The drive motor of a small robot bicycle lies across its frame in this holder. Datum: the motor's axis at the frame's centre plane.

- Gearmotor: 12 mm fore and aft, 10 mm high. Its output face is 18.5 mm left. The gearbox is 9 mm long, with 1 mm end plates and a third plate 4 to 5 mm from the face; then a 15 mm can. From 5.5 mm right, an encoder board 12 mm wide rises to 12 mm above the axis.
- A flat cap clamps the motor from below, with screw holes 10.2 mm ahead and behind, 4 mm left.
- Side plates: inner faces 32 mm apart; screw slots 10.2 mm ahead and behind, 0.6 mm below the axis, in recesses 5.4 mm wide and 1 mm deep. The holder slides 0.5 mm each way along the belt, 52.5° to the horizontal.
- Room for the holder: 7.8 mm above the axis; a flywheel turns 16.8 mm ahead.
- Belt pull 29 N, 30 mm left; stall torque 0.15 N m.
- 300 a year, used indoors.

The gearmotor has no usable side fixings, so it is clamped. The cradle is a resin-printed block with a channel 12.4 mm wide, open below. The motor stands 0.4 mm proud of the underside, so the cap squeezes it before it meets the block.

Friction alone might let the motor creep sideways. A rib 2.8 mm wide, 0.7 mm deep, therefore drops into the gap between two gearbox plates, with 0.1 mm on each side.

The roof is 2 mm thick and ends 7 mm above the axis. Sliding along the belt lifts the block by 0.4 mm, which still leaves 0.4 mm under the limit. On the right, the roof is cut away over 13 mm for the encoder board and its plug. A cut that started 5.5 mm right, flush with the board's face, would leave no gap, and the 0.1 mm of play at the rib could press the board against the roof's edge. The cut therefore starts 5 mm right, which leaves the board 0.5 mm, or 0.4 mm with the play taken up.

Four spigots, 5 mm across and 1 mm high, run in the plates' recesses. Their 8 mm pilots stop well short of the two cap screws' pilots, which stand 4 mm left of centre.

CAD program (CadQuery, mm):

```python
"""Cradle. Its origin is on the gearmotor's axis. The motor stands proud of it, so that the cap squeezes"""

from math import cos, radians, sin
import cadquery as cq

LEAD_IN = 0.3
WHEELBASE = 160
WHEEL_D = 65
AXLE_Z = WHEEL_D / 2
REAR_X = WHEELBASE / 2
FRAME_W, PLATE_T = 38, 3
OUTER_Y = FRAME_W / 2
INNER_Y = OUTER_Y - PLATE_T
SCREW_PILOT = 2
PILOT_DEPTH = 8
SPIGOT_D = 5
SPIGOT_H = 1
PLAY = 0.4
LUG = 7
DRIVE_CENTRES = 57
DRIVE_SLOPE = 52.5
GEARMOTOR_X = REAR_X - DRIVE_CENTRES * cos(radians(DRIVE_SLOPE))
GEARMOTOR_Z = AXLE_Z + DRIVE_CENTRES * sin(radians(DRIVE_SLOPE))
N20_W = 12
N20_H = 10
N20_BOX_L = 9
N20_CAN_L = 15
N20_FACE_Y = -18.5
CRADLE_SCREW_PITCH, CRADLE_SCREW_DROP = 20.4, 0.6
CRADLE_SCREWS = [(GEARMOTOR_X + side * CRADLE_SCREW_PITCH / 2, GEARMOTOR_Z - CRADLE_SCREW_DROP) for side in (-1, 1)]
CRADLE_L = CRADLE_SCREW_PITCH + LUG
CRADLE_ROOF = 2
CAP_Y = -4


def shifted(points, x, z):
    return [(px - x, pz - z) for px, pz in points]


def side_fixings(body, points, inset=0, depth=PILOT_DEPTH):
    """A locating spigot with a pilot hole on both sides of a cross member, at each (x, z)."""
    tips = cq.Workplane("XZ", origin=(0, INNER_Y + SPIGOT_H, 0)).pushPoints(points)
    spigots = tips.circle(SPIGOT_D / 2).extrude(SPIGOT_H + inset).faces(">Y").edges().chamfer(LEAD_IN)
    pilots = tips.circle(SCREW_PILOT / 2).extrude(depth)
    return (
        body.union(spigots)
        .union(spigots.mirror("XZ"))
        .cut(pilots)
        .cut(pilots.mirror("XZ"))
    )


under, top = PLAY - N20_H / 2, N20_H / 2 + CRADLE_ROOF
can_end = N20_FACE_Y + N20_BOX_L + N20_CAN_L
roof_end = can_end - 0.5  # clear of the encoder's board, also with the rib's play taken up

cradle = (
    cq.Workplane("XY")
    .box(CRADLE_L, 2 * INNER_Y, top - under)
    .translate((0, 0, (under + top) / 2))
    .cut(cq.Workplane("XY").box(N20_W + PLAY, 2 * INNER_Y, N20_H))
)
# Room for the encoder
cradle = cradle.cut(
    cq.Workplane("XY", origin=(0, (roof_end + INNER_Y) / 2, 0)).box(N20_W + 1, INNER_Y - roof_end, 2 * top)
)
# A rib between the gearbox's plates keeps the motor from sliding
cradle = cradle.union(
    cq.Workplane("XY", origin=(0, N20_FACE_Y + 6.5, N20_H / 2 - 0.7)).box(
        N20_W + PLAY, 2.8, 0.7, centered=(True, True, False)
    )
)
cradle = cradle.cut(
    cq.Workplane("XY", origin=(0, CAP_Y, under))
    .rarray(CRADLE_SCREW_PITCH, 1, 2, 1)
    .circle(SCREW_PILOT / 2)
    .extrude(PILOT_DEPTH)
)
cradle = side_fixings(cradle, shifted(CRADLE_SCREWS, GEARMOTOR_X, GEARMOTOR_Z))

result = cradle
```
